Please draw the lower half of the shell round a drone's 5.8 GHz antenna. Pilots screw the antenna on by gripping this shell, so it has to turn the plug inside.

Heights run from the plate the antenna stands on. The plug is a hexagon, 8 mm across flats, from 3.6 to 12.6 mm; a panel nut and washer below it reach 2.4 mm. Above the plug a 3.6 mm stem carries three discs, 16.5 mm across and 1 mm thick, with undersides at 16.9, 21.5 and 25 mm. The plug and discs go in from above as one unit. A separate cap closes the shell at 22.8 mm, with a lip 19 mm across and 1.5 mm long that goes down inside.

The shell must let radio through and survive falls on grass. Yearly quantity is 2,000.

Radio has to pass, so the shell is plastic: ABS, moulded, tough enough for falls and easy to glue.

A narrow neck, 11.8 mm across, grips the plug, and a cup 20.6 mm across surrounds the discs. The neck's hole is a hexagon of 8.2 mm across flats, so the hand's torque goes through the flats and not through the glue alone. It widens slightly upward, and one core from the open top forms hexagon and cup together.

The cup's floor is at 16.9 mm, where the lowest disc rests. Its bore is 18 mm, 0.75 mm clear of the discs as they go in, with a 1.3 mm wall. A bevel round the floor narrows the bore to 17 mm, so the lowest disc rests with 0.25 mm a side. At the rim it opens to 19.2 mm for 1.7 mm, which takes the cap's lip with 0.1 mm a side and 0.2 mm below.

Outside, a band 21.2 mm across lies between a shallow groove and a bevel at the rim. Both would lock in a plain cavity, so two slides form them.

CAD program (build123d, mm):

```python
"""Antenna body."""

from build123d import *

DRAFT = 0.6
SMA_AF = 8
NECK_Z = 6.4
NECK_D = 11.8
CUP_Z = 15.6
CUP_D = 20.6
BAND_Z = 20.2
BAND_D = 21.2
SEAM_Z = 22.8
ANTENNA_GROOVE = (0.3, 0.5)  # depth and half width of the two lines round the antenna
SHELL_WALL, CAP_LIP, SHELL_PLAY = 1.3, 1.5, 0.1


def turned(profile):
    """The section (radius, z) of a round piece."""
    with BuildSketch(Plane.XZ) as section:
        Polygon(*profile, align=None)
    return section.sketch


def hexagon(across_flats, z=0):
    with BuildSketch(Plane.XY.offset(z)) as section:
        RegularPolygon(across_flats / 2, 6, major_radius=False, rotation=30)
    return section.sketch


CUP_BORE = CUP_D - 2 * SHELL_WALL


def antenna_body_outside():
    neck, cup, band, (deep, half) = NECK_D / 2, CUP_D / 2, BAND_D / 2, ANTENNA_GROOVE
    with BuildPart() as body:
        revolve(turned([(0, NECK_Z), (neck - 0.6, NECK_Z), (neck - 0.15, NECK_Z + 0.5), (neck, CUP_Z - 0.5), (neck + 0.5, CUP_Z), (cup - 0.9, CUP_Z),
                        (cup - 0.1, CUP_Z + 0.8), (cup, BAND_Z - half), (cup - deep, BAND_Z), (band, BAND_Z + half),
                        (band, SEAM_Z - half), (band - deep, SEAM_Z), (0, SEAM_Z)]), Axis.Z)
    return body.part


def antenna_body_inside():
    floor = CUP_Z + SHELL_WALL
    with BuildPart() as room:
        revolve(turned([(0, floor), (CUP_BORE / 2 - 0.5, floor), (CUP_BORE / 2 - 0.1, floor + 0.4), (CUP_BORE / 2, SEAM_Z - CAP_LIP - 0.2),
                        (CUP_BORE / 2 + 0.6, SEAM_Z - CAP_LIP - 0.2), (CUP_BORE / 2 + 0.6, SEAM_Z), (0, SEAM_Z)]), Axis.Z)
        extrude(hexagon(SMA_AF + 2 * SHELL_PLAY, NECK_Z), floor - NECK_Z, taper=-DRAFT)  # keys the body to the plug
    return room.part


outside, inside = antenna_body_outside(), antenna_body_inside()
with BuildPart() as body:
    add(outside)
    add(inside, mode=Mode.SUBTRACT)

result = body.part
```
